Design the conductor that takes 200 A, for 2 minutes in 10, through the wall of a vacuum chamber. Limit it to about 4 A/mm². Make 40 a year, two per machine.

Counted from the wall:
- inside, a copper post is clamped on from 77 to 93 mm, with a 10 mm bore
- at the wall, a ceramic shield with a 12.1 mm bore centres the rod, from 8 mm inside to 2.5 mm outside
- outside, an alumina tube with a 13 mm bore ends at 65 mm under a Kovar cap. The cap has a 10.1 mm bore and a flat inner face, and is brazed to the rod
- a terminal block is clamped on from 70 to 86 mm, with an 8 mm bore.

The rod enters from inside and must locate cap, post and block lengthwise. Hands push on the post when changing boats. Up to the cap it is in vacuum.

Strength, not current, sets the main diameter. The brazing furnace leaves copper soft, yielding at perhaps 50 MPa, and the post hangs 77 mm in from the shield. At 12 mm the rod stands about 110 N downward there (170 mm³ x 50 MPa / 77 mm). At 8 mm, which the current alone would allow, it would bend at 33 N.

I use OFHC copper, which has no oxygen to spoil it in a vacuum furnace. Drawn 12 mm rod, 181 mm long, is turned down only at its ends:
- 10 mm for the post, over 18 mm, so the tip shows 2 mm beyond it
- 10 mm through the cap, from 65 to 70 mm
- 8 mm for the terminal block, over 16 mm. This is the tightest place: 200/50.3 = 4.0 A/mm².

Each step is a shoulder that places one neighbour. Outward from the post the diameters only fall, which lets the rod enter from inside.

The part in CadQuery (millimetres):

```python
"""Feedthrough rod. Its inner tip lies on z = 0 and z points outward; the wall is at z = 95."""

import cadquery as cq

EDGE = 0.3
SIDE = 240
HALF = SIDE / 2
LEAD_IN = 0.8
PORT_OFFSET = -35
ROD_OUT, ROD_OUTER_D = 86, 8
ROD_D = 12
ROD_INNER_D = 10
ROD_NECK_D = 10
ROD_SPARE = 2
CERAMIC_FROM = 33
CERAMIC_L = 32
CAP_AT = CERAMIC_FROM + CERAMIC_L
TERMINAL_AT = 78
TERMINAL_W = 16
ELECTRODE_XY = -PORT_OFFSET
ELECTRODE_W = 16
ROD_IN = HALF - ELECTRODE_XY + ELECTRODE_W / 2 + ROD_SPARE
ROD_SHOULDERS = (ELECTRODE_W + ROD_SPARE, ROD_IN + TERMINAL_AT - TERMINAL_W / 2)  # they place post and terminal block


def section(*corners):
    """Half section of a round piece, from its corners as (diameter, z)."""
    return cq.Workplane("XZ").polyline([(d / 2, z) for d, z in corners]).close()


(inner, outer), end = ROD_SHOULDERS, ROD_IN + ROD_OUT
neck = [(ROD_D, ROD_IN + CAP_AT), (ROD_NECK_D, ROD_IN + CAP_AT), (ROD_NECK_D, outer)]  # its shoulder seats inside the cap
rod = (
    section((0, 0), (ROD_INNER_D, 0), (ROD_INNER_D, inner), (ROD_D, inner), *neck, (ROD_OUTER_D, outer), (ROD_OUTER_D, end), (0, end))
    .revolve(360, (0, 0, 0), (0, 1, 0))
    .faces("<Z or >Z")
    .edges()
    .chamfer(LEAD_IN)
    .edges(cq.selectors.RadiusNthSelector(-1))
    .chamfer(EDGE)
)

result = rod
```
